Job: tie two upright side plates together and carry a deck between them, on top of a pipe crawler. One bar sits near each end of the deck.

Zero is the centreline at the deck's underside. The side plates' inner faces stand at ±54 mm. Each gives one M4 clearance hole, 10 mm below zero, and the screw reaches 8 mm past the inner face. The deck brings two M4 countersunk screws at ±30 mm, which reach 7 mm below its underside. Two angles end 21 mm below the deck, so nothing may hang lower.

The deck carries 3.8 kg. With a 3 g knock on top of its weight that is 150 N, and one bar may have to take it all. Wet air. We build 50 crawlers a year with two bars each, so 100.

At 150 N strength decides nothing. Each deck screw brings 75 N at 24 mm from the end, or 1.8 N m. On a 16 x 20 mm section, less the thread's hole, that is about 2 MPa. The threads and the fit between the plates set the shape.

So it is flat 6061 bar, sawn to 108 mm and drilled. The length holds the side plates apart, so the two sawn ends must be square and true to length; no other face needs work.

The 20 mm height puts the end threads in the middle of the section and stays 1 mm clear of the angles below. The 16 mm width leaves 6 mm of metal on each side of an M4 thread.

All four threads are blind. The deck's holes stop about halfway down the bar, and the end holes stop well short of them, so no two holes meet. The bar is the same either way round, so it cannot be fitted end for end by mistake.

The part in build123d (millimetres):

```python
"""Cross bar, about its centre, which lies 10 mm below the deck's underside; Y runs along the bar and Z up."""

from functools import cache
from build123d import *

PITCH = {2: 0.4, 2.5: 0.45, 3: 0.5, 4: 0.7, 5: 0.8, 6: 1, 8: 1.25, 10: 1.5}  # ISO 261
LEFT = Rot(-90, 0, 0)
RIGHT = Rot(90, 0, 0)
BOTH = (1, -1)


def facing(way, points):
    """Places at the points, with their Z axis turned the given way."""
    return [Pos(*point) * way for point in points]


FRAME_Y = 54
CROSS_W = 16
CROSS_H = 20
DECK_SCREW_Y = 30


def turned(profile):
    """The solid that a half section of (radius, z) corners sweeps about Z."""
    with BuildPart() as piece:
        with BuildSketch(Plane.XZ):
            Polygon(*profile, align=None)
        revolve(axis=Axis.Z)
    return piece.part


def cut(places, shape):
    """Takes a hole of that shape out of the piece at each place."""
    with Locations(*places):
        add(shape, mode=Mode.SUBTRACT)


@cache
def hole(*steps, lead=0, point=False):
    """A stepped hole down from z = 0; steps are (diameter, depth), with a chamfer at the mouth and a drill's point if asked."""
    profile, z = [(0, 0)], 0
    if lead:
        profile, z = profile + [(steps[0][0] / 2 + lead, 0)], -lead
    for d, depth in steps:
        profile, z = profile + [(d / 2, z), (d / 2, -depth)], -depth
    return turned(profile + [(0, z - point * 0.3 * steps[-1][0])])


def tapped(m, grip, pitch=None):
    """A blind thread for a screw that enters by grip."""
    pitch = pitch or PITCH[m]
    return hole((m, round(grip + 1.6 * pitch, 1)), (round(m - pitch, 2), round(grip + 3.6 * pitch, 1)), point=True)


with BuildPart() as piece:
    Box(CROSS_W, 2 * FRAME_Y, CROSS_H)
    cut(facing(LEFT, [(0, FRAME_Y, 0)]) + facing(RIGHT, [(0, -FRAME_Y, 0)]), tapped(4, 8))
    cut([Pos(0, s * DECK_SCREW_Y, CROSS_H / 2) for s in BOTH], tapped(4, 7))

result = piece.part
```
